Under a robot's turret floor hangs a stop peg that is meant to slip when the robot crashes into its end stop. This part sits on top of the floor and closes the clamp.

Requirements, from the floor's top and the swing axis:
- The floor is 20 mm steel plate with an arc slot 14.5 mm wide on a radius of 240 mm.
- Four M10 screws come up from the peg through the slot, on that radius, at 6 and 10.5 degrees to each side of the peg's middle. They end 12 mm above the floor and are tightened from below, where nobody can hold anything on top. Each pulls with 37 kN.
- The peg also has a tongue, 13 mm radially by 30 mm along the slot, that ends 12 mm above the floor.
- Peg and strap must slide together, up to 25 degrees, at 44 kN in all. Half of that is friction under this part.
- Yearly need: 200.

The screws can only be turned from below, so the strap is their nut: four M10 threads run through its 12 mm, which is 1.2 diameters of engagement and lets the screws end flush.

It is laser-cut from S355, 110 x 30 mm. Over the 14.5 slot that leaves 15.5 of bearing in all, 7.75 on each side at the middle; toward the ends the curved slot shifts it to one side. The clamp's 4 x 37 = 148 kN then presses on about 15.5 x 110 = 1,705 mm², or 87 MPa, which the floor plate stands.

The screws should clamp, not drag the strap along by bending. A window of 14 x 30.4 mm therefore takes the tongue with only 0.2 of play at each end, so the tongue pushes the strap after a very short slip. Its end face carries 22,000 / (13 x 12) = 141 MPa. Across the slot the play is 1 mm in all. The underside stays unpainted, since paint would change the friction.

CAD program (FreeCAD, mm):

```python
"""Stop strap, about the middle of its underside, which lies on the floor's top; the swing axis stands at x = 240."""

import math
import FreeCAD as App
import Part
from FreeCAD import Vector


def toward(p, length, angle):
    return p[0] + length * math.cos(math.radians(angle)), p[1] + length * math.sin(math.radians(angle))


STOP_R = 240
PEG_TONGUE = (13, 30, 32)
PEG_SCREW_ANGLES = (-10.5, -6, 6, 10.5)
STRAP = (30, 110, 12)
PEG_SCREWS = [toward((STOP_R, 0), -STOP_R, angle) for angle in PEG_SCREW_ANGLES]


def rounded_block(length, width, height, radius):
    block = Part.makeBox(length, width, height, Vector(-length / 2, -width / 2, 0))
    uprights = [e for e in block.Edges if e.BoundBox.ZLength > height / 2]
    return block.makeFillet(radius, uprights)


def tapped(points, size, depth):
    return [Part.makeCylinder(size / 2, depth, Vector(x, y, 0)) for x, y in points]


strap = rounded_block(*STRAP, 4)
strap = strap.cut(rounded_block(PEG_TONGUE[0] + 1, PEG_TONGUE[1] + 0.4, STRAP[2], 0.5))
for hole in tapped(PEG_SCREWS, 10, STRAP[2]):
    strap = strap.cut(hole)

result = strap
Part.show(result)
```
